Design the padding inside the thigh cuff of a knee exoskeleton, six a year. It is glued into a 3 mm plastic shell and worn over sports clothing.

- Shell's flat blank, u along the leg, v round it, corners as (u,v,radius): (1,-2,14) (3,42,25) (-34,106,110) (-36,169,70) (8,228,29) (0,259,12) (-166,276,20) (-167,160,200) (-194,30,70) (-172,-48,16) (-128,-48,10) (-120,-22,12) (-76,-22,12) (-66,-33,10) (-47,-33,14).
- Window: (-64,54,19) (-75,121,150) (-62,227,20) (-122,230,22) (-120,139,150) (-143,45,28).
- Bends, by outer radius: 25° at 45 before v = 0; flat for 28; 53° at 63; flat 7; 58° at 70; flat 7; 70° at 66. The last two are each skewed a further −3°.
- Four screw heads, 8 mm across, stand 3 mm inside the shell at u −44 and −92, v 6.5 and 21.5. They must stay reachable but not touch the leg.
- These heads sit on two aluminium stays, 1.5 mm thick, which are bonded to the shell's inside, under the padding. Their flat blanks: (-32,1,6) (-32,55,60) (-48,170,4) (-58,170,4) (-62,55,60) (-56,1,6), and (-84,1,6) (-84,32,10) (-138,47,20) (-138,177,4) (-148,177,4) (-168,30,35) (-108,1,20).
- Also under the padding: two strap rivets, 7 mm across and 2.4 mm high, at (-52,-23) and (-152,-32), and two post heads, 9 mm across and 1.2 mm high, at (-21,253) and (-143,265).
- Peak force on the leg: 116 N.

The screw heads set the thickness. They stand 3 mm inside the shell, so 5 mm of closed-cell foam keeps them 2 mm below its surface. Each lies in a 9 mm hole, so a key reaches it and the cuff comes off with its liner in place.

The foam is cut flat and then formed to the shell, which needs one tool, a form with the shape of the foam's inner face. A plain 5 mm layer would run 1.5 mm into the stays, 2.4 mm into the rivets and 1.2 mm into the post heads. The foam is therefore formed in the shell with these already in place, and pressed by that form to 5 − 1.5 = 3.5 mm over the stays, 5 − 2.4 = 2.6 mm over the rivets and 5 − 1.2 = 3.8 mm over the post heads. The model has these hollows in the foam's outer face. Its inner face runs on smoothly over them, still 2 mm above the screw heads. Its blank can't copy the shell's, because it lies further in. Its middle layer runs 4 mm inside the shell's, and the bends add up to 206 degrees, or 3.6 rad. The blank is therefore 4 × 3.6 = 14 mm shorter round the leg, taken out bend by bend so that window and edges still line up.

A lip of 1.5 mm all round, at the window too, keeps the plastic's edges off the leg. The frame of foam is parted once, by a 0.8 mm joint between the window's far end and the outer edge.

The model, in build123d:

```python
"""Thigh liner."""

from math import degrees, radians, sin
from build123d import *

THIGH_SHELL_Z = -2
BLOCK_SCREW_Y = 7.5
LOWER_BLOCK_X, LOWER_BLOCK_L, UPPER_BLOCK_X, UPPER_BLOCK_L = -126, 32, -168, 20
SHELL_T, LINER_T, LINER_LIP, SEAT_W = 3, 5, 1.5, 28
LINER_PORT = 9  # the shell screws lie sunk in these holes, so a cuff comes off with its liner
BUTT_U, BUTT_W = -112, 0.8  # the liner's ends butt at the far side of the window
THIGH_CUFF_AT = Pos(-66, -SEAT_W / 2, THIGH_SHELL_Z)
THIGH_FOLDS = [(0, 0, 25, 45), (SEAT_W, 0, 53, 63), (7, -3, 58, 70), (7, -3, 70, 66)]
THIGH_RIM = [(1, -2, 14), (3, 42, 25), (-34, 106, 110), (-36, 169, 70), (8, 228, 29), (0, 259, 12), (-166, 276, 20), (-167, 160, 200), (-194, 30, 70), (-172, -48, 16),
             (-128, -48, 10), (-120, -22, 12), (-76, -22, 12), (-66, -33, 10), (-47, -33, 14)]
THIGH_WINDOW = [(-64, 54, 19), (-75, 121, 150), (-62, 227, 20), (-122, 230, 22), (-120, 139, 150), (-143, 45, 28)]
# What stands inside the shell, under the foam
THIGH_STAY_T = 1.5
LOWER_THIGH_STAY = [(-32, 1, 6), (-32, 55, 60), (-48, 170, 4), (-58, 170, 4), (-62, 55, 60), (-56, 1, 6)]
UPPER_THIGH_STAY = [(-84, 1, 6), (-84, 32, 10), (-138, 47, 20), (-138, 177, 4), (-148, 177, 4), (-168, 30, 35), (-108, 1, 20)]
STRAP_RIVETS, TAB_POSTS = [(-52, -23), (-152, -32)], [(-21, 253), (-143, 265)]
RIVET_HEAD, POST_HEAD = (7, 2.4), (9, 1.2)  # width, height


def rounded_outline(corners):
    """A face from corners (x, y, radius)."""
    with BuildSketch() as sketch:
        with BuildLine():
            Polyline([c[:2] for c in corners], close=True)
        make_face()
        for x, y, radius in corners:
            if radius:
                fillet(sketch.vertices().sort_by_distance((x, y, 0))[0], radius)
    return sketch.sketch


def course(folds, depth):
    """For each fold, where it starts in the blank and on the form, for the layer at that depth under the shell's outside."""
    flat, bent, starts = [Location()], [Location()], []
    for gap, skew, angle, radius in folds:
        step = Pos(0, gap, 0) * Rot(0, 0, skew)
        starts.append((flat[-1] * step, bent[-1] * step))
        flat.append(starts[-1][0] * Pos(0, radians(angle) * (radius - depth), 0))
        bent.append(starts[-1][1] * Pos(0, 0, -radius) * Rot(-angle, 0, 0) * Pos(0, 0, radius))
    return [(flat[1].inverse() * a, bent[1].inverse() * b, *fold[2:]) for (a, b), fold in zip(starts, folds)]


def zone_of(zones, u, v):
    """The last fold that the point has reached, and the point as seen from that fold's start."""
    for zone in reversed(zones):
        p = (zone[0].inverse() * Pos(u, v)).position
        if p.Y > 0:
            break
    return zone, p


def on_form(zones, depth, u, v):
    """The place on the shell's outside over the point u, v of a layer's blank."""
    (_, start, angle, radius), p = zone_of(zones, u, v)
    wound = min(max(p.Y, 0), radians(angle) * (radius - depth))
    return start * Pos(p.X, 0, -radius) * Rot(-degrees(wound / (radius - depth)), 0, 0) * Pos(0, p.Y - wound, radius)


def shell_blank(rim, window):
    with BuildSketch() as sketch:
        add(rounded_outline(rim))
        add(rounded_outline(window), mode=Mode.SUBTRACT)
    return sketch.sketch


def liner_blank(folds, rim, window):
    """The shell's blank, shortened round each fold, with a lip all round."""
    depth = SHELL_T + LINER_T / 2
    outer, inner = course(folds, SHELL_T / 2), course(folds, depth)

    def shortened(u, v, corner):
        zone, p = zone_of(outer, u, v)
        angle, radius = zone[2:]
        turn = min(max(p.Y, 0) / (radius - SHELL_T / 2), radians(angle))
        q = (inner[[z is zone for z in outer].index(True)][0] * Pos(p.X, p.Y - turn * (depth - SHELL_T / 2))).position
        return q.X, q.Y, corner * 0.85

    with BuildSketch() as sketch:
        add(shell_blank([shortened(*c) for c in rim], [shortened(*c) for c in window]))
        offset(amount=LINER_LIP)
    return sketch.sketch


def draped(blank, folds, under, thickness, seat_u=-10, pitch=5, proud=0):
    """The blank bent over the form, its outside that far under the shell's outside. It crosses the flat seat at seat_u.
    A cutter stands proud of that outside, so that it cuts right through the face."""
    depth, u0, u1, overhang = under + thickness / 2, -225, 30, 70
    zones = course(folds, depth)
    under, thickness = under - proud, thickness + proud
    across = lambda place: Face(Wire.make_polygon([(place * Pos(u, 0, -z)).position for u, z in ((u0, under), (u1, under), (u1, under + thickness), (u0, under + thickness))]))
    ends = [start * Pos(0, 0, -radius) * Rot(-angle, 0, 0) * Pos(0, 0, radius) for _, start, angle, radius in zones]
    starts = [zone[1] for zone in zones]
    with BuildPart() as sheet:
        for _, start, angle, radius in zones:
            revolve(across(start), Axis((start * Pos(0, 0, -radius)).position, -start.x_axis.direction), angle)
        for a, b in zip([starts[0] * Pos(0, -overhang, 0), *ends], [*starts, ends[-1] * Pos(0, overhang, 0)]):
            flat = Face(Wire.make_polygon([(place * Pos(u, 0, -under)).position for place, u in ((a, u0), (a, u1), (b, u1), (b, u0))]))
            extrude(flat, thickness, dir=-a.z_axis.direction)
    solid = sheet.part.solid()
    for wire in (blank.face().outer_wire(), *blank.face().inner_wires()):
        count = round(wire.length / pitch)
        places = [on_form(zones, depth, *tuple(wire @ (k / count))[:2]) for k in range(count)]
        rails = [Edge.make_spline([(p * Pos(0, 0, -z)).position for p in places], periodic=True, parameters=list(range(count + 1))) for z in (under - 1, under + thickness + 1)]
        parts = solid.split(Face.make_surface_from_curves(*rails), keep=Keep.ALL)
        solid = next(s for s in parts if s.is_inside((seat_u, SEAT_W / 2, -depth)))
    return solid


def seat_holes(cuff_at, screws, travel=0):
    """(u, v, length) of holes, or of slots, in a cuff's seat."""
    return [(x - cuff_at.position.X, y - cuff_at.position.Y, travel) for x, y in screws]


def seat_cuts(ports, d):
    with BuildSketch() as sketch:
        for u, v, length in ports:
            with Locations((u, v)):
                SlotOverall(length + d, d) if length else Circle(d / 2)
    return sketch.sketch


THIGH_SHELL_SCREWS = [(x, y) for x in (LOWER_BLOCK_X + LOWER_BLOCK_L / 2, UPPER_BLOCK_X + UPPER_BLOCK_L / 2) for y in (-BLOCK_SCREW_Y, BLOCK_SCREW_Y)]
THIGH_PORTS = seat_holes(THIGH_CUFF_AT, THIGH_SHELL_SCREWS)
folds = THIGH_FOLDS
rim = THIGH_RIM
window = THIGH_WINDOW
ports = THIGH_PORTS

with BuildPart() as part:
    add(draped(liner_blank(folds, rim, window), folds, SHELL_T, LINER_T))
    # hollows where the foam is pressed over the stays, rivets and posts
    for corners, port in ((LOWER_THIGH_STAY, ports[0]), (UPPER_THIGH_STAY, ports[2])):
        add(draped(rounded_outline(corners), folds, SHELL_T, THIGH_STAY_T, seat_u=port[0], pitch=2.5, proud=1), mode=Mode.SUBTRACT)
    for spots, (width, height) in ((STRAP_RIVETS, RIVET_HEAD), (TAB_POSTS, POST_HEAD)):
        with Locations([on_form(course(folds, SHELL_T / 2), SHELL_T / 2, *spot) for spot in spots]):
            Cylinder(width / 2, SHELL_T + height, align=(Align.CENTER, Align.CENTER, Align.MAX), mode=Mode.SUBTRACT)
    extrude(seat_cuts(ports, LINER_PORT), SHELL_T + LINER_T, dir=(0, 0, -1), mode=Mode.SUBTRACT)
    _, start, angle, radius = course(folds, SHELL_T)[-1]
    with Locations(start * Pos(BUTT_U, 0, -radius) * Rot(-angle, 0, 0) * Pos(0, -0.6 * radius * sin(radians(angle)), radius)):
        Box(BUTT_W, 90, 30, align=(Align.CENTER, Align.MIN, Align.MAX), mode=Mode.SUBTRACT)

result = part.part
```
